A drone's folding arm, a 16 mm carbon tube midway between two plates 22 mm apart, swings level about a post and must be stopped and held at each end of its swing by a part between those plates, without tools or loose pieces. The nearest post is 41 mm from the part along the tube, and 2.5 mm screws come through both plates on the tube's far side, 11.5 and 19.5 mm from its axis. In flight the tube presses up with about 115 N at full thrust and sideways with 10 N plus 12 N for each g, yet a hand at the motor, 300 mm from the post, has to free it; expect dust, years of daily folding and 24,000 parts a year.

Thrust needs a stiff seat and the lock needs a soft one, so I separate them. Two sprung jaws, 12 mm wide, snap round the tube. Beside them, 0.8 mm away, stand cheeks 1.2 mm thick that fill the full 22 mm between the plates. The tube moves less than 0.1 mm before it meets the cheeks, which carry 115 N at about 115 / (2 × 1.2 × 10) = 5 MPa.

The jaws close to 14.8 mm just behind the tube's axis, so each opens 0.6 mm to let it pass. Their backs stand 0.7 mm or more off the plates to allow this.

Acetal springs back repeatedly and slides well on carbon. It is injection moulded, with cored pockets in the thick body and 2 mm holes in which the screws form their own threads. The holding force and the jaws' life need testing on first mouldings.

CAD program (OpenSCAD, mm):

```openscad
// Arm clip. Two sprung jaws press on the tube and close 0.6 a side behind it, each with one crest. Beside them, cheeks that lie on the plates take the rotor's thrust.

$fn = 96;
eps = 0.01;

TUBE_D = 16;
MOULD_PLAY = 0.15;
PILOT = 2;  // for thread-forming screws of 2.5
GAP = 22;  // between the plates
CLIP_W = 12;
CLIP_SCREWS = [11.5, 19.5];
CLIP_BACK = 23;
CLIP_SHOULDER = 8;
CLIP_NOTCH = 9;
CLIP_THROAT = 14.8;
CLIP_PRELOAD = 0.04;
CLIP_SEAT = TUBE_D / 2 - CLIP_PRELOAD;
CLIP_CREST = [CLIP_PRELOAD - sqrt(pow(CLIP_SEAT, 2) - pow(CLIP_THROAT / 2, 2)), CLIP_THROAT / 2];
CLIP_HALF = [[CLIP_BACK, GAP / 2], [CLIP_SHOULDER, GAP / 2], [3, 10.3], [-2, 10.3], [-9, 9.7], [-9, 9.3], CLIP_CREST];
CLIP_POCKETS = [[7.4, 7.6], [15.5, 7.6]];  // coring
CLIP_POCKET_D = 3.4;
CLIP_WEB = 2.4;
CHEEK_FROM = -2;
CHEEK_ROOT = 4.6;
CHEEK_TO = 10.2;
CHEEK_GAP = 0.8;
CHEEK_T = 1.2;

inner = CLIP_W / 2 + CHEEK_GAP;

// Extrudes a profile drawn in y and z, centred on x = 0.
module along_x(width) {
    rotate([90, 0, 90])
        linear_extrude(width, center = true)
            children();
}

// A slot along the profile's x axis, between two centres.
module slot(from, to, d) {
    hull()
        for (x = [from, to])
            translate([x, 0])
                circle(d = d);
}

// The tube's way between the clip's cheeks.
module clip_mouth() {
    along_x(2 * CLIP_W)
        slot(-TUBE_D, 0, TUBE_D + MOULD_PLAY);
}

module cheeks() {
    difference() {
        translate([-inner - CHEEK_T, CHEEK_FROM, -GAP / 2])
            cube([2 * (inner + CHEEK_T), CHEEK_TO - CHEEK_FROM, GAP]);
        translate([-inner, CHEEK_FROM - 1, -GAP / 2 - eps])
            cube([2 * inner, CHEEK_ROOT - CHEEK_FROM + 1, GAP + 2 * eps]);
        clip_mouth();
    }
}

// The jaws' outline, with the tube's seat as an arc from crest to crest.
module jaw_profile() {
    steps = 60;
    crest_angle = atan2(CLIP_CREST.y, CLIP_CREST.x - CLIP_PRELOAD);
    seat = [
        for (i = [1 : steps - 1])
            let (a = crest_angle * (2 * i / steps - 1))
                [CLIP_PRELOAD + CLIP_SEAT * cos(a), CLIP_SEAT * sin(a)]
    ];
    difference() {
        polygon(concat(
            [for (p = CLIP_HALF) [p.x, -p.y]],
            seat,
            [for (i = [len(CLIP_HALF) - 1 : -1 : 0]) CLIP_HALF[i]]
        ));
        slot(CLIP_BACK - CLIP_NOTCH / 2, CLIP_BACK + CLIP_NOTCH / 2, CLIP_NOTCH);
    }
}

module pockets() {
    for (side = [1, -1])
        translate([side * (CLIP_WEB + CLIP_W) / 2, 0, 0])
            along_x(CLIP_W)
                for (p = CLIP_POCKETS, s = [-1, 1])
                    translate([p.x, s * p.y])
                        circle(d = CLIP_POCKET_D);
}

difference() {
    union() {
        cheeks();
        along_x(CLIP_W)
            jaw_profile();
    }
    pockets();
    for (y = CLIP_SCREWS)
        translate([0, y, 0])
            cylinder(d = PILOT, h = GAP + 2 * eps, center = true);
}
```
